This is the upper surface of the right tail panel of a drone that cruises at 80 km/h. Ribs, a web and a servo frame are bonded inside it, and a control flap moves behind it.

- Datum: x aft from the panel's reference line, y along the panel from the aircraft's axis.
- The inner face follows a symmetrical four-digit aerofoil. At y 44 it runs from x 3 to 227 and the panel is 21 mm thick inside the skins; at y 447, from x 78 to 224 and 13 mm. Straight lines join the two ends.
- The lower skin meets it at the leading edge, on a bonded strip.
- Ribs stand at y 180, 300 and 443. The flap's bay runs from y 67.2 to 441.8 and starts at x 153.
- Air load on the panel: about 18 N.
- Sun and showers, 0 to 40 °C. 120 a year.

The skin is a large, thin, gently curved sheet with one smooth side, so I thermoform it from PC-ABS over a plug. A plug is cheap enough for 120 a year, and the material is tough and takes paint.

Spread over 0.075 m², 18 N is only about 240 Pa, and no bay between ribs is longer than 143 mm. A wall of 0.8 mm is therefore enough, with the ribs holding the shape.

The skin covers only the upper half of the section and ends at the leading edge, so it lifts straight off the plug. It stops 0.09 mm short of the middle of the seam, which leaves room for glue against the lower skin.

After forming, the router trims the ends and cuts the flap's bay from x 153 back. Short pieces of trailing edge remain inboard and outboard of the flap. This skin has no holes.

The part in CadQuery (millimetres):

```python
"""Right upper tail skin."""

import cadquery as cq

BOND = 0.1  # glue line
SEAM = 0.09  # from a skin's edge to the middle of its seam
SKIN = 0.8
SPAN, LEAD, TRAIL, THICK = (44, 447), (3, 78), (227, 224), (21, 13)
ABOVE = 0.5
FLAP, HINGE = (68, 441), 160
FLAP_END_GAP = 0.8
FLAP_GROOVE = 7


def foil_point(row, s, out):
    """A point of a four-digit aerofoil's upper face at the share s * s of its chord, moved outward by out."""
    y, lead, trail, thick = row

    def face(s):
        shape = 2.969 * s - 1.26 * s**2 - 3.516 * s**4 + 2.843 * s**6 - 1.036 * s**8
        return cq.Vector(lead + s * s * (trail - lead), y, thick * ABOVE * shape + BOND * s * s)

    along = (face(s + 1e-5) - face(s - 1e-5)).normalized()
    return face(s) + cq.Vector(-along.z, 0, along.x) * out


def foil_edge(row, out):
    points = [foil_point(row, k / 16, out) for k in range(17)]
    points[0] += cq.Vector(0, 0, SEAM)
    return cq.Edge.makeSpline(points, parameters=list(range(17)))


def section(row):
    a, b = (foil_edge(row, out) for out in (SKIN, 0))
    return cq.Wire.assembleEdges(
        [
            a,
            cq.Edge.makeLine(a.endPoint(), b.endPoint()),
            b,
            cq.Edge.makeLine(b.startPoint(), a.startPoint()),
        ]
    )


skin = cq.Solid.makeLoft([section(row) for row in zip(SPAN, LEAD, TRAIL, THICK)], True)

# the notch that the flap lies in
x0, x1 = HINGE - FLAP_GROOVE, TRAIL[0] + 8
y0, y1 = FLAP[0] - FLAP_END_GAP, FLAP[1] + FLAP_END_GAP
flap_bay = (
    cq.Workplane("XY")
    .moveTo((x0 + x1) / 2, (y0 + y1) / 2)
    .rect(x1 - x0, y1 - y0)
    .extrude(40, both=True)
)

result = cq.Workplane(obj=skin).cut(flap_bay)
```
